- Four of these hold an aircraft's pusher motor behind a bulkhead, far enough back for the propeller to clear the body.
- Datum: the bulkhead washer's rear face, on this part's axis. The four axes form a 70 mm square.
- Front: an M5 screw comes through washers and bulkhead and stands 12 mm past the datum.
- Rear: a 3 mm motor plate lies 100 mm from the datum; its M5 screw reaches 13 mm in.
- Loads on the set of four: 120 N of thrust, 4 N m of motor torque, and 25 N sideways in a 3 g landing.
- Vibration at 6,500 rpm, cooling air, some spray.
- 160 a year.

Four equal posts must set the motor plate square, so length matters more than strength. I make them from 10 mm bright 6061-T6 bar, faced to 100 mm; the bar's own surface stays as the outside.

Torque is the main load. On a radius of 49.5 mm, 4 N m gives 20 N a post, and the landing adds 6 N. Held at both ends, a post bends with about 1.3 N m. Where the thread leaves a ring of 10 by 5 mm, that is 14 MPa, so the post is chosen for stiffness and for metal round the thread: 2.5 mm a side.

Both ends have M5 threads 15 mm deep, for screws that reach 12 and 13 mm. The 4.2 mm drill goes 19 mm deep, which leaves the tap room to run out. The ends are chamfered 0.5 mm.

CAD program (OpenSCAD, mm):

```openscad
// Motor standoff.

$fn = 96;

STANDOFF = [10, 100];
STANDOFF_THREAD = 15;
STANDOFF_DRILL = [4.2, 19];
STANDOFF_CHAMFER = 0.5;

eps = 0.01;

// A cylinder along Z with both ends chamfered.
module boss(d, length, c) {
    r = d / 2;
    rotate_extrude()
        polygon([
            [0, 0], [r - c, 0], [r, c],
            [r, length - c], [r - c, length], [0, length]
        ]);
}

// A flat-bottomed hole against Z.
module bore(d, depth) {
    translate([0, 0, -depth])
        cylinder(d = d, h = depth + eps);
}

module end_bores() {
    bore(5, STANDOFF_THREAD);
    bore(STANDOFF_DRILL[0], STANDOFF_DRILL[1]);
}

difference() {
    boss(STANDOFF[0], STANDOFF[1], STANDOFF_CHAMFER);
    translate([0, 0, STANDOFF[1]]) end_bores();
    rotate([180, 0, 0]) end_bores();
}
```
